Design the support for the ticket printer in the belly of a reception robot. Heights are from the floor, distances forward from the column's axis, in mm.

The column's front face is at 52.5: two 25 mm square tubes centred at x = ±55, each with an M4 thread at height 966. The printer is 88 wide and 68 deep and weighs 0.36 kg with its paper. Its underside must be at 982, and its M3 screws come from above at x = ±50, 96 forward. The removable belly panel closes in front; its inside is 142.9 forward, and a steel strike, 16 × 1.5 mm, is bonded there with its rear face 141.2 forward. Your part also holds the 10 × 3 mm disc magnet that catches the panel, with the magnet's front face 141.1 forward and centred at height 971.

Allow for a visitor tugging a ticket down with 20 N, 147 forward. Indoors; 100 robots a year, one each.

Everything here can be one strip of sheet with two bends: down at the back onto the column, and down at the front for the magnet. I use 2 mm 5052 aluminium, laser-cut and bent.

The rear flange is 135 mm wide, to reach both column threads. The tug and the printer's weight make 20 × 94.5 + 3.5 × 43.5 = 2,040 N mm there. Only the two tubes back the flange, so I count only the sheet over them: across the holes 2 × (25 − 4.5) = 41 mm, which gives 2,040 / (41 × 2² / 6) = about 75 MPa; the material yields at about 190.

The top face lies at 982. Two 4.2 mm holes take self-clinching M3 nuts, so the printer is screwed down from above with nothing to hold below.

Towards the front the shelf narrows to a tab 30 mm wide. The tab's face stands 138.1 forward, so that the 3 mm magnet bonded to it ends at 141.1. It reaches down to 964, which backs the whole magnet.

The model, in build123d:

```python
"""Printer shelf. A tab at its front carries the belly's lower magnet. z is the height from the floor, and forward is -y."""

import math
from bisect import bisect
from build123d import *

WALL = 3
MAGNET = (10, 3)
STRIKE = (16, 1.5)
STRIKE_GAP = 0.25  # a flat strike touches the hollow wall with its rim
BOND = 0.1
TUBE = 25
TUBE_X = 55
TUBE_Y = 40
TUBE_FACE = TUBE_Y + TUBE / 2
SHELF_Z = 982
SHELF_BOLT = 966
TORSO = [(912, 132, 145, 120, 2.15), (975, 133, 146, 120, 2.15), (1005, 136, 147, 120, 2.2), (1050, 146, 149, 121, 2.35), (1100, 150, 149, 120, 2.5), (1130, 150, 147, 119, 2.6),
         (1175, 150, 135, 115, 2.6), (1225, 151, 116, 107, 2.6), (1255, 152, 101, 97, 2.6), (1280, 152, 87, 85, 2.6), (1300, 150, 73, 72, 2.6), (1311, 141, 63, 63, 2.6),
         (1319, 122, 54, 54, 2.6), (1323, 96, 48, 48, 2.6)]
PRINTER = (88, 68, 62)
PRINTER_Y = -96
BELLY_MAGNETS = (971, 1078)
BRACKET_T = 2
CLINCH = {3: (4.2, 0.9, 6.3, 1.5), 8: (10.5, 1.4, 14.4, 5.5)}  # self-clinching nuts: hole, shank, body, height
CLINCH_HOLE = CLINCH[3][0]
UP = (Align.CENTER, Align.CENTER, Align.MIN)
CLEAR = {3: 3.4, 4: 4.5, 5: 5.5, 6: 6.6, 8: 9}
sin, cos, tan = (lambda a, f=f: f(math.radians(a)) for f in (math.sin, math.cos, math.tan))


def outline(*corners):
    """A face through corners (x, y), or (x, y, radius) where it is rounded."""
    points, runs = [Vector(*c[:2]) for c in corners], []
    for k, corner in enumerate(corners):
        here, radius = points[k], corner[2] if len(corner) > 2 else 0
        if not radius:
            runs.append([here])
            continue
        back, on = (points[k - 1] - here).normalized(), (points[(k + 1) % len(points)] - here).normalized()
        half = back.get_angle(on) / 2
        runs.append([here + back * (radius / tan(half)), here + (back + on).normalized() * (radius / sin(half) - radius), here + on * (radius / tan(half))])
    edges = []
    for run, after in zip(runs, runs[1:] + runs[:1]):
        edges += [Edge.make_three_point_arc(*run)] if len(run) == 3 else []
        edges += [Edge.make_line(run[-1], after[0])] if (after[0] - run[-1]).length > 1e-6 else []
    face = Face(Wire(edges))
    return face if face.normal_at().Z > 0 else -face


def beside(line, d):
    """The line that runs d to the left of this one; the radii of its corners follow."""
    points = [Vector(*c[:2]) for c in line]
    lefts = [Vector(0, 0, 1).cross(b - a).normalized() for a, b in zip(points, points[1:])]
    out = []
    for corner, here, a, b in zip(line, points, lefts[:1] + lefts, lefts + lefts[-1:]):
        p = here + (a + b) * (d / (1 + a.dot(b)))
        out.append((p.X, p.Y, corner[2] - math.copysign(1, a.cross(b).Z) * d) if len(corner) > 2 else (p.X, p.Y))
    return out


def wall_section(line, t):
    """A wall of thickness t on the left of a line."""
    return outline(*line, *beside(line, t)[::-1])


def sheet_section(line, t):
    """Bent sheet of thickness t on the left of a line; the inner bend radius is t, and a quarter more from 3 mm."""
    r, points = t * (1.25 if t >= 3 else 1), [Vector(*c) for c in line]
    corners = [(b.X, b.Y, r + t * ((b - a).cross(c - b).Z > 0)) for a, b, c in zip(points, points[1:], points[2:])]
    return wall_section([line[0], *corners, line[-1]], t)


def prism(plane, section, start, end, mode=Mode.ADD):
    """Extrudes a section that lies on a plane from start to end along the plane's normal."""
    extrude(plane.offset(start) * section, end - start, dir=plane.z_dir, mode=mode)


def facing(point, normal=(0, 0, 1)):
    """A seat: the place where a hole enters a face, with z pointing out of it."""
    return Location(Plane(point, z_dir=normal))


def seats(at, spots, z=0):
    return [at * Pos(x, y, z) for x, y in spots]


def pegs(places, d, start, end, mode=Mode.ADD):
    with Locations(*(at * Pos(0, 0, start) for at in places)):
        Cylinder(d / 2, end - start, align=UP, mode=mode)


def holes(places, d, depth, above=0):
    pegs(places, d, -depth, above, Mode.SUBTRACT)


def between(line, z):
    """The radius of a line (radius, height) at a height."""
    k = min(max(bisect([c[1] for c in line], z), 1), len(line) - 1)
    (r0, z0), (r1, z1) = line[k - 1][:2], line[k][:2]
    return r0 + (r1 - r0) * (z - z0) / (z1 - z0)


FRONT = Rot(90, 0, 0)


def ear_holes(size):
    return [(s * (size[0] / 2 + 6), 0) for s in (-1, 1)]


def tube_bolts(*heights):
    """Seats on the front faces of the two front tubes."""
    return seats(Pos(0, -TUBE_FACE) * FRONT, [(x, z) for z in heights for x in (-TUBE_X, TUBE_X)])


def both_sides(half):
    return [(-x, *rest) for x, *rest in half] + half[::-1]


CHEST_FRONT = [(deep, z) for z, _, deep, *_ in TORSO]
BELLY_SEATS = [facing((0, WALL + STRIKE_GAP - between(CHEST_FRONT, z), z), (0, 1, 0)) for z in BELLY_MAGNETS]  # inside the belly, for the strikes
MAGNET_BACK = STRIKE[1] + BOND + MAGNET[1]

wide, tab = TUBE_X + TUBE / 2, BELLY_SEATS[0].position.Y + MAGNET_BACK
with BuildPart() as shelf:
    prism(Plane.YZ, sheet_section([(-TUBE_FACE, SHELF_BOLT - 8), (-TUBE_FACE, SHELF_Z), (tab, SHELF_Z), (tab, BELLY_MAGNETS[0] - 7)], BRACKET_T), -wide, wide)
    prism(Plane.XY, outline(*both_sides([(wide, 0), (wide, -90), (45, PRINTER_Y - 24), (15, tab + 8), (15, tab - 1)])), 0, 1300, Mode.INTERSECT)
    holes(tube_bolts(SHELF_BOLT), CLEAR[4], 1, BRACKET_T)
    holes(seats(Pos(0, PRINTER_Y), ear_holes(PRINTER), SHELF_Z), CLINCH_HOLE, BRACKET_T)

result = shelf.part
```
